We need the right half of a hand-held pipette controller's housing, 30,000 a year. It closes on the left half, whose lip is 0.9 mm thick and 1.2 high. Positions are back from the pipette's axis, then up from a line 8.5 mm below the base. Tapping screws 2.2 x 13 with 4.2 mm heads enter from this side at (-1, 117.5), (14, 117.5), (88, 113.5), (77.5, 52) and (104, 13). It locates a 14.5 x 52 mm cell, axis at height 121.3, starting 31.6 back; a valve block's 3 mm pegs at (85.5, 99.5) and (92.2, 77.5); and a 20 mm wide pump head centred on (93.6, 26.8), leaning 17°. The nose mount's 13 mm neck comes out downwards on the pipette's axis, below a flange 16 mm square with its underside at 107.2; the first two screws clamp the mount's web, 3 mm thick and centred on the seam. A display panel 23 mm wide and 21.5 long lies in the rear face, 37.5° off upright, with its top edge at (102.5, 123.8) and a 25 mm wide board behind it. A charging socket 7 mm square points its 6 mm nose down through the base, 114 back. Triggers 13 mm across emerge at heights 88 and 67.5 and may be squeezed with 30 N. A battery lid slides off backwards on lugs 1.1 mm thick, which reach in to 8.9 mm from the seam with their undersides at 125.6; its cross bead, 84.2 to 85.6 back with its lower edge at 127.55, must be held until pushed with up to 10 N. Wet gloves grip the housing, and ethanol wipes it.

ABS, injection moulded and pulled sideways from the seam, so most of the inside is ribs, pockets and bosses standing on the flank. The edge walls, which lie along the pull, have 2° of draft; walls are 2 mm and most ribs 1.4.

Screw wells 5.1 mm wide take the 4.2 mm heads deep into the shell, leaving 2 mm of plastic under each. A 13 mm screw then still reaches the other half. A rebate with 0.15 mm of play receives the left half's lip.

The lid's catch is part of the shell: a finger 6 mm wide and 1.2 thick, rooted 95 mm back. Its crest stands 0.75 mm above the bead's lower edge. Bending by that much over about 8 mm strains the root by 2%, which ABS takes for a short moment. The face that holds the lid slopes at 45°; the other is flatter, so the lid goes on more easily.

Eight grooves, 0.55 mm deep, cross the back of the grip for wet gloves. Across the back they run along the mould's pull, and on the flank they open toward it.

The part in build123d (millimetres):

```python
"""Right shell."""

import math
from functools import cache
from build123d import *

ADD, CUT = Mode.ADD, Mode.SUBTRACT
FOOT = (Align.CENTER, Align.CENTER, Align.MIN)
HALF, WALL, RIB, DRAFT, RAKE = 15.5, 2, 1.4, 2, 17
BASE, TOP, LEAN = 8.5, 131, math.tan(math.radians(RAKE))
OUTLINE = [  # corner x, z; its radius at the seam and on the flank; depth and width of the round on the side that follows
    (-15.5, 107.5, 2.5, 1, 15, 14.5),  # nose
    (-10.5, TOP, 24, 7, 9, 9),  # top
    (97, TOP, 12, 3, 3.5, 3.5),  # display face
    (117.5, 104.3, 3, 1.5, 5, 6),  # chin
    (98, 96.5, 9, 12, 11, 12.5),  # throat
    (98, 81.5, 28, 28, 11, 12.5),  # swell
    (106, 66, 22, 10, 11, 12.5),  # back
    (125.5, BASE, 6, 2, 4, 4),  # base
    (82, BASE, 6, 3, 5, 5),  # front
    (55.5, 103, 19, 22, 4, 4),  # underside
]
BACK = 6  # the side of the outline that the grooves cross
GROOVES, GROOVE_TOP, GROOVE_PITCH, GROOVE_START = 8, 61.5, 5.8, 84
GROOVE_R, GROOVE_DEPTH = 2, 0.55
RING_D, RING_Z, RING_H = 35.6, 105, 7
LIP, LIP_H = 0.9, 1.2
LIP_GAPS = [(-20, 100, 19, 113), (26, 115, 120, 135), (100, 100, 120, 116), (55, 56, 76, 99), (98, 5, 120, 13)]
NOSE_SCREWS = [(-1, 117.5), (14, 117.5)]
NOSE_WEB = 3
SCREWS, SCREW_SEAT = [([(88, 113.5), (77.5, 52), (104, 13)], 0), (NOSE_SCREWS, NOSE_WEB / 2)], 2  # places, and the boss's end off the seam
PILOT, SCREW_CLEAR = 1.7, 2.4  # for tapping screws ST2.2
SOCKET_X, SOCKET_Z = 114, BASE + 2.3
SOCKET_W, SOCKET_H, SOCKET_NOSE = 7, 7.5, 6  # for a DC plug 3.5 x 1.3
DECK, LID_NOSE, LID_SIDE, LID_GAP = 125.5, 28.5, 34, 0.1
LID_PLAY = 0.2
LUG_T = 1.1
RAIL, RAIL_Y, RAIL_LIP = (37, 83.5), 8.7, 1
CATCH_X, CATCH_Z, CATCH_W, CATCH_T, CATCH_CREST = 85.3, 125.9, 6, 1.2, 128.3
BAY, BAY_HALF, CRADLES, LEAD_NOTCH = (31.2, 95), 7.7, (42, 68), 6
CELL_D, CELL_L, CELL_X, CELL_Z = 14.5, 52, 31.6, 121.3  # size 14500 with its protection
CELL_PAD_X, CELL_PAD_Y, CELL_PAD_Z = 55, 10.8, 117.7  # foam squeezes the cell from both sides
NECK_D = 13
FLANGE_W = 16
CAP_D, CAP_X, CAP_Z, CAP_PITCH = 13, 44.5, 88, 20.5
STROKE = 5
CAP_L = 22.5
BARREL_L = 19
TRAY_W = 10
TRAY_T = 4
PEGS = (-11.5, 10.5)
PEG_D = 3
SWITCH_W, SWITCH_Y, SWITCH_Z, CHECK = 5.8, -8.2, 2.2, 3.5
SWITCHES = [(7.5, 0.2, 5.5), (5, CHECK, 2)]  # fill, deliver: length, the travel at which the trigger meets the plunger, the plunger's own
SEAT_X = CAP_X + CAP_L + STROKE
VALVE = Pos(SEAT_X, 0, CAP_Z) * Rot(0, 90, 0)
VALVES = [(0, 0), (CAP_PITCH, CAP_PITCH * LEAN)]  # down, back
PUMP = Plane((106.8, 0, 30.8), (0, -1, 0), (-1, 0, -LEAN)).location
CHEEK_T = 0.9
ROD_W = 3.2
HEAD_W = 20
BOSS_Z = 5.9
HEAD_Z = 21.7
PAD_W = 11
SHAFT_END = ROD_W / 2 + 0.15 + CHEEK_T
SLOPE = math.radians(37.5)
PANEL = Plane((102.5, 0, 123.8), (0, 1, 0), (math.cos(SLOPE), 0, math.sin(SLOPE))).location
PANEL_W = 23
PANEL_L = 21.5
PANEL_R = 3.5
LEDGE = 1.4
FRAME_Z = -0.4
TACT_H = 2.7
TACT_L = 3.3
BOARD_W = 25
BOARD_T = 1.2
BOARD_Z = FRAME_Z - TACT_H - TACT_L


def spot(place, *point):
    return (place * Pos(*point)).position


def across(places, size, root, tip, mode=ADD, draft=0.5, angle=0):
    """Circles, rectangles or a polygon in the side view, drawn from y = -root to y = -tip with draft."""
    with BuildSketch(Plane.XZ.offset(root)) as sketch:
        with Locations(*places):
            if isinstance(size, list):
                Polygon(*size, align=None)
            elif isinstance(size, tuple):
                Rectangle(*size, rotation=angle)
            else:
                Circle(size / 2)
    faces = [f if (f.normal_at().Y < 0) == (tip > root) else -f for f in sketch.sketch.faces()]
    extrude(faces, abs(tip - root), taper=draft, mode=mode)


def pocket(places, length, height, rim, angle=0):
    """A rib that runs round a part."""
    with BuildPart() as ribs:
        across(places, (length + 0.2 + 2 * RIB, height + 0.2 + 2 * RIB), HALF, rim, angle=angle)
        across(places, (length + 0.2, height + 0.2), rim, HALF, CUT, angle=angle)
    add(ribs.part)


def side_lines(k, wall):
    """Direction of one side of the outline, and the four lines that shape it: seam, start of the round, its corner, flank."""
    (x0, z0, _, _, depth, width), (x1, z1, *_) = OUTLINE[k], OUTLINE[(k + 1) % len(OUTLINE)]
    along, slope = Vector(x1 - x0, 0, z1 - z0).normalized(), math.tan(math.radians(DRAFT))
    steps = [(wall, 0), (wall, HALF - width), (wall, HALF - wall), (depth, HALF - wall)]
    return along, [Vector(x0, -y, z0) + Vector(along.Z, 0, -along.X) * (inset + y * slope) for inset, y in steps]


@cache
def skin(wall=0):
    """The left half of the housing's form, less a wall: drafted, rounded sides that blend at the corners."""
    bends = []
    for k, (_, _, seam, flank, *_) in enumerate(OUTLINE):
        (u, before), (v, after) = side_lines(k - 1, wall), side_lines(k, wall)
        turn, rows = u.cross(v).Y, []
        for p, q, radius in zip(before, after, [seam - math.copysign(wall, turn)] * 3 + [flank]):
            reach = radius * math.tan(math.radians(u.get_angle(v)) / 2)
            p, q = p + u * ((q - p).cross(v).Y / turn), q + v * ((q - p).cross(u).Y / turn)
            rows.append([p - u * reach, p - u * reach * 0.4, q + v * reach * 0.4, q + v * reach])
        bends.append(rows)
    strips = [s for a, b in zip(bends, bends[1:] + bends[:1]) for s in (a, [[p[-1], q[0]] for p, q in zip(a, b)])]
    faces = [Face.make_bezier_surface(s[:2]) for s in strips]
    faces += [Face.make_bezier_surface(s[1:], [[w] * len(s[0]) for w in (1, 0.7, 1)]) for s in strips]
    faces += [Face(Wire([Edge.make_bezier(*s[k]) for s in strips])) for k in (0, 3)]
    return Solid(Shell(faces)).fix()


def lid_outline(gap):
    return [(LID_NOSE + gap, TOP + 5), (LID_NOSE + gap, TOP - 0.8 + gap), (LID_SIDE + gap, DECK + gap), (120, DECK + gap), (120, TOP + 5)]


def panel_outline(grow, z):
    with BuildSketch(Plane.XY.offset(z)) as sketch:
        with Locations((0, -PANEL_L / 2)):
            Rectangle(PANEL_W + 2 * grow, PANEL_L + 2 * grow)
        fillet(sketch.vertices().group_by(Axis.Y)[-1], max(0.6 + grow, 0.3))
        fillet(sketch.vertices().group_by(Axis.Y)[0], PANEL_R + grow)
    return sketch.sketch


def panel_cut(grow, floor):
    """The left half of the panel's outline, sunk into the housing with draft from the seam."""
    with BuildPart() as cut:
        extrude(panel_outline(grow + 0.02, floor - 1), 2 - floor)
        for y in (-1, HALF):
            draft = y * math.tan(math.radians(0.6))
            with BuildSketch(Plane.YZ.offset(-y)), Locations((-PANEL_L / 2, floor - draft)):
                Rectangle(PANEL_L + 2 * (grow - draft), 8, align=(Align.CENTER, Align.MIN))
        loft(mode=Mode.INTERSECT)
    return PANEL * cut.part


@cache
def grooved_half():
    with BuildPart() as ring:
        with BuildSketch(Plane.XZ) as section:
            Polygon((0, RING_Z - 1), (RING_D / 2, RING_Z - 1), (RING_D / 2, RING_Z + RING_H - 0.5), (0, RING_Z + RING_H + 2), align=None)
            fillet(section.vertices().sort_by(Axis.Y)[-2], 2)
        revolve(axis=Axis.Z)
        across([(0, RING_Z + 10)], (50, 20), 0, 20, Mode.INTERSECT, draft=1)
    with BuildPart() as rail:
        across([(sum(RAIL) / 2, DECK + 0.7)], (RAIL[1] - RAIL[0], 3.6), 0, RAIL_Y + RAIL_LIP, draft=1)
        across([(sum(RAIL) / 2, DECK)], (60, 2 * (LID_GAP + LUG_T + LID_PLAY)), RAIL_Y, HALF, CUT, draft=0)
    with BuildPart() as groove:
        along, lines = side_lines(BACK, GROOVE_DEPTH - GROOVE_R)
        seam, start, corner, flank = (p + along * ((GROOVE_TOP - p.Z) / along.Z) for p in lines)
        end = Vector(GROOVE_START, flank.Y, GROOVE_TOP)
        with BuildLine() as path:
            Line(seam + (seam - start), start)
            Bezier(start, corner, flank, weights=[1, 0.7, 1])
            Line(flank, end)
        with BuildSketch(Plane(end, (0, -1, 0), (1, 0, 0))):
            Circle(GROOVE_R)
        sweep(path=path.line)
        add(Plane(end, (0, -1, 0), (-1, 0, 0)) * Solid.make_sphere(GROOVE_R, angle1=0))
    with BuildPart() as half:
        add(skin())
        add(ring.part)
        across([(0, 0)], lid_outline(-0.22), HALF + 0.5, -1, CUT, draft=1)
        add(rail.part)
        add(panel_cut(0.2, FRAME_Z), mode=CUT)
        add([Pos(along * (-k * GROOVE_PITCH / along.Z)) * groove.part for k in range(GROOVES)], mode=CUT)
    return half.part


@cache
def shell_openings():
    """What passes through the wall, across the seam."""
    with BuildPart() as holes:
        across([(sum(BAY) / 2, DECK + 1.5)], (BAY[1] - BAY[0], 8), -1, BAY_HALF, draft=1)
        across([(BAY[0], DECK + 1.5)], (2 * WALL, 8), -1, LEAD_NOTCH / 2, draft=1)  # lets the cell's lead in and out with it
        with Locations((0, 0, RING_Z)):
            Cylinder(NECK_D / 2 + 0.15, 7)
        with Locations((SOCKET_X, 0, BASE)):
            Cylinder(SOCKET_NOSE / 2 + 0.1, 7)
        with Locations(*[VALVE * Pos(down, 0, back - STROKE - CAP_L) for down, back in VALVES]):
            Cylinder(CAP_D / 2 + 0.2, CAP_L, align=FOOT)
        add(panel_cut(-LEDGE, -3))
    return holes.part


def shell_ribs(left):
    """Deck, ribs and bosses, drawn from the flank to their tips"""
    pegs = [(SEAT_X + BARREL_L - TRAY_T / 2 + down * LEAN, CAP_Z - down) for down in PEGS]
    head, board = spot(PUMP, 0, 0, (BOSS_Z + HEAD_Z) / 2), spot(PANEL, 0, -8, BOARD_Z - BOARD_T - RIB / 2)
    with BuildPart() as ribs:
        across([(x, CELL_Z - 2.5) for x in CRADLES], (RIB, 12), HALF, 4.5)
        with Locations(Pos(CELL_X, 0, CELL_Z) * Rot(0, 90, 0)):
            Cylinder(CELL_D / 2 + 0.05, CELL_L, align=FOOT, mode=CUT)
            Box(10, CELL_D + 0.1, CELL_L, align=(Align.MAX, Align.CENTER, Align.MIN), mode=CUT)
        across([(BAY[0] - WALL + 45, DECK + 4)], (90, 2 * (4 + WALL)), HALF, -1, draft=0.7)  # deck
        across([(CELL_X - 1.1, CELL_Z + 1), (CELL_X + CELL_L + 0.8, CELL_Z + 1)], (RIB, 7), HALF, 4.5)  # cell's end stops
        across([(CELL_X + CELL_L + 2.8, CELL_Z - 1.3)], (4, RIB), HALF, 5)  # buttress of the rear one
        across([(CELL_PAD_X + x, CELL_PAD_Z + 1) for x in (-6, -2, 2, 6)], (RIB, PAD_W + 1), HALF, CELL_PAD_Y)  # seat of the cell's pad
        across([(s * (FLANGE_W / 2 + 1.25), RING_Z + 2.4) for s in (-1, 1)], (2.4, 2.8), HALF, 3)  # keys for the nose mount
        across([(board.X, board.Z)], (RIB + 0.9, 15), HALF, BOARD_W / 2 - 1.2, draft=8, angle=math.degrees(SLOPE))  # wedges board and frame against the wall
        across(pegs, PEG_D + 2.6, HALF, TRAY_W / 2 + 0.15)
        across(pegs, PEG_D + 0.15, TRAY_W / 2, HALF, CUT)
        pocket([(head.X, head.Z)], HEAD_Z - BOSS_Z + 0.7, HEAD_W + 0.7, HEAD_W / 2 - 1.2, RAKE)
        pocket([(SOCKET_X, SOCKET_Z + SOCKET_H / 2 - 0.75)], SOCKET_W, SOCKET_H + 1.5, 1.5)
        across([(SOCKET_X, SOCKET_Z + SOCKET_H / 2)], (SOCKET_W + 1, RIB), HALF, SOCKET_W / 2 + 0.05)
        for screws, end in SCREWS:
            across(screws, 5 if left else 7.4, HALF, end)
            if left:
                across(screws, SCREW_CLEAR, 0, 3.5 - end, CUT)
                across(screws, PILOT + 0.1, 0, HALF - 3, CUT)
        if left:
            for (down, back), (length, *_) in zip(VALVES, SWITCHES):
                switch = [(SEAT_X + back + SWITCH_Z + length / 2, CAP_Z - down)]
                pocket(switch, length, SWITCH_W, 6.5)
                across(switch, (length + 1, RIB), HALF, SWITCH_W / 2 - SWITCH_Y + 0.05)
                across(switch, (length + 4, 3.6), 6, 2 - SWITCH_Y, CUT)
        else:
            guard = spot(PUMP, 0, -SHAFT_END - 1 - RIB / 2, 0)
            across([(guard.X, guard.Z)], (5, RIB), HALF, 0, angle=RAKE)  # keeps the eccentric on the shaft
    return ribs.part


def lid_catch():
    """A springy finger over the cell bay: it holds with a ramp of 45 degrees, and lets the lid in over a flatter one"""
    root, top = BAY[1], CATCH_Z + CATCH_T
    with BuildPart() as catch:
        across([(0, 0)], [(CATCH_X, CATCH_Z), (root + 0.2, CATCH_Z), (root + 0.2, DECK - 0.5), (root + 2.6, DECK - 0.5), (root + 0.7, top), (CATCH_X + 4, top),
                          (CATCH_X + 1.7, CATCH_CREST), (CATCH_X + CATCH_CREST - top, CATCH_CREST), (CATCH_X, top)], 0, CATCH_W)
    return catch.part


@cache
def shell_room(left):
    with BuildPart() as ring:
        with Locations((0, 0, RING_Z)):
            Cylinder(RING_D / 2 - WALL, 20)
        across([(0, RING_Z + RING_H / 2)], (50, RING_H - 2 * WALL), 0, 20, Mode.INTERSECT, draft=1)
    with BuildPart() as room:
        add([skin(WALL), ring.part])
        add(shell_ribs(left), mode=CUT)
        add(shell_openings())
        if not left:
            add(Pos(0, -LIP_H - 0.15, 0) * shell_lip(0.15))
            add(lid_catch(), mode=CUT)
    return room.part


@cache
def shell_lip(play=0):
    """Lines up the shells between the openings; with play, its rebate"""
    outer, inner = (skin(wall).faces().sort_by(Axis.Y)[-1].outer_wire() for wall in (WALL - LIP - play, WALL + 2 * play))
    with BuildPart() as lip:
        extrude(Face(outer, [inner]), LIP_H + play, dir=(0, 1, 0))
        for x0, z0, x1, z1 in LIP_GAPS:
            across([((x0 + x1) / 2, (z0 + z1) / 2)], (x1 - x0 - 3 * play, z1 - z0 - 3 * play), 1, -2, CUT, draft=0)
    return lip.part


@cache
def shell_outside(left):
    with BuildPart() as outside:
        add(grooved_half())
        if not left:
            add(lid_catch())
            for screws, end in SCREWS:
                across(screws, 5.1, HALF + 1, end + SCREW_SEAT, CUT)  # screw wells
                across(screws, SCREW_CLEAR, end + SCREW_SEAT, end, CUT, draft=0)
    return outside.part


with BuildPart() as shell:
    add(shell_outside(False))
    add(shell_room(False), mode=CUT)
    mirror(about=Plane.XZ, mode=Mode.REPLACE)

result = shell.part
```
